Each throwing wheel of a ball launcher sits directly on a small motor whose plain shaft is too thin to hold it. This part goes between them. Distances are from the motor's mounting face.

- Shaft: 2.3 across, tip at 11, no flat. Its last 0.7 tapers to 1.8. Its rear end shows 0.5 behind the motor. The motor's boss, 10 across, ends at 2.6.
- Wheel: 15 wide, its near side at 8. It has a D-shaped hole 12.3 deep, and an M3 screw through its far side. At its floor the hole is 7.04 across, flat 2.84 from the axis; draft widens it to 7.25 and 2.95 at the mouth.
- Speed up to 15,000 rpm, so the wheel must run true.
- Each ball loads the wheel's middle with about 11 N. Motor torque is 7 mN·m.
- The wheel must come off for replacement; this part may stay on the shaft.
- 40,000 a year.

At 15,000 rpm, true running decides everything. The adapter is turned from brass, and its bore is reamed while the finished wheel seat is held in a collet, so both share one axis.

The shaft has no flat, so the bore is a press fit: 2.28 for a 2.3 shaft, over about 5 of length. A wider mouth, 2.4 across and 2 deep, lines the shaft up before it bites. With an anvil under its rear end, which keeps the force off the motor, the shaft is pressed in until its tip meets the bore's floor. That sets the adapter's foot at 3.2, 0.6 clear of the motor's boss.

A collar of 9, 4.8 long, puts the wheel's side at 8. The seat is 7 across and 12 long, with a flat 2.8 from the axis that carries the torque. It ends 0.3 short of the hole's floor, so the M3 screw clamps the wheel against the collar. Its thread is 5 deep.

The model, in build123d:

```python
"""Shaft adapter. The motor's shaft is pressed in until its tip meets the floor of the bore.

The origin lies at the adapter's foot, 3.2 from the motor's mounting face, and +z runs toward the wheel.
"""

from math import radians, tan
from build123d import *

RIB_DRAFT = 0.5
SHAFT_EDGE = 0.4  # the lead-in of turned seats and bores
ADAPTER_STEPS, ADAPTER_FLAT, ADAPTER_TAP_L = [(9, 4.8), (7, 16.8)], 2.8, 5
ADAPTER_LEAD_IN, ADAPTER_BORE, ADAPTER_DRILL = (2.4, 2), (2.28, 7.2), (2.2, 7.7)  # diameter and depth


def outline(corners, inset=0):
    """A face through corners (u, v) or (u, v, radius)."""
    with BuildSketch() as sketch:
        Polygon(*[c[:2] for c in corners], align=None)
        for u, v, radius in (c for c in corners if len(c) > 2):
            fillet(sketch.vertices().sort_by_distance((u, v, 0))[0], radius)
        if inset:
            offset(amount=-inset, kind=Kind.INTERSECTION)
    return sketch.face()


def rect(u0, u1, v0, v1, radius=0):
    return outline([(u, v, radius) if radius else (u, v) for u, v in ((u0, v0), (u1, v0), (u1, v1), (u0, v1))])


def prism(face, start, end, angle=0, on=Plane.XY, true_at=None):
    """A face extruded from start to end. It narrows on the way by the draft angle, and has its true size at start or at true_at."""
    way = on.z_dir * (1 if end > start else -1)
    with BuildPart() as part:
        extrude(on.offset(start) * face, abs(end - start), dir=way)
        if angle:
            sides = part.faces().filter_by(lambda f: abs(f.normal_at().dot(way)) < 0.5)
            draft(sides, Plane(on.offset(start if true_at is None else true_at).origin, z_dir=way), angle)
    return part.solid()


def post(at, d, start, end, angle=RIB_DRAFT, on=Plane.XY):
    """A round boss or core pin that has the diameter d at its free end."""
    root = d + 2 * abs(end - start) * tan(radians(angle))
    plane = Plane(on.from_local_coords((*at, start)), z_dir=on.z_dir * (1 if end > start else -1))
    return Solid.make_cone(root / 2, d / 2, abs(end - start), plane) if angle else Solid.make_cylinder(d / 2, abs(end - start), plane)


def cut(*solids):
    add(list(solids), mode=Mode.SUBTRACT)


def turned(line):
    """A solid about z from its half outline (radius, z) or (radius, z, fillet)."""
    with BuildPart() as part:
        revolve(Plane.XZ * outline(line), Axis.Z)
    return part.solid()


def stepped(steps, edge=SHAFT_EDGE):
    """The half outline of a shaft with steps (diameter, height), each with a chamfer."""
    line, z = [(0, 0), (steps[0][0] / 2, 0)], 0
    for k, (d, top) in enumerate(steps):
        line += [(d / 2, z)] * (k > 0) + [(d / 2, top - edge), (d / 2 - edge, top)]
        z = top
    return line + [(0, z)]


def drilled(d, start, end):
    """A hole along z that ends in a drill's point of 118 degrees."""
    point = d / 2 / tan(radians(59)) * (1 if end > start else -1)
    return turned([(0, start), (d / 2, start), (d / 2, end), (0, end + point)])


def countersunk(d, start, way):
    """The cone of 90 degrees that a spot drill leaves at a hole's mouth."""
    return turned([(0, start), (d / 2, start), (0, start + way * d / 2)])


(_, seat), (_, top) = ADAPTER_STEPS
with BuildPart() as adapter:
    add(turned(stepped(ADAPTER_STEPS)))
    cut(prism(rect(ADAPTER_FLAT, 10, -10, 10), seat, top))
    cut(*[drilled(d, 0, depth) for d, depth in (ADAPTER_LEAD_IN, ADAPTER_DRILL)], post((0, 0), ADAPTER_BORE[0], 0, ADAPTER_BORE[1], 0))
    cut(drilled(2.5, top, top - ADAPTER_TAP_L - 1), post((0, 0), 3, top, top - ADAPTER_TAP_L, 0))
    cut(countersunk(ADAPTER_LEAD_IN[0] + 2 * SHAFT_EDGE, 0, 1), countersunk(3.4, top, -1))

result = adapter.part
```
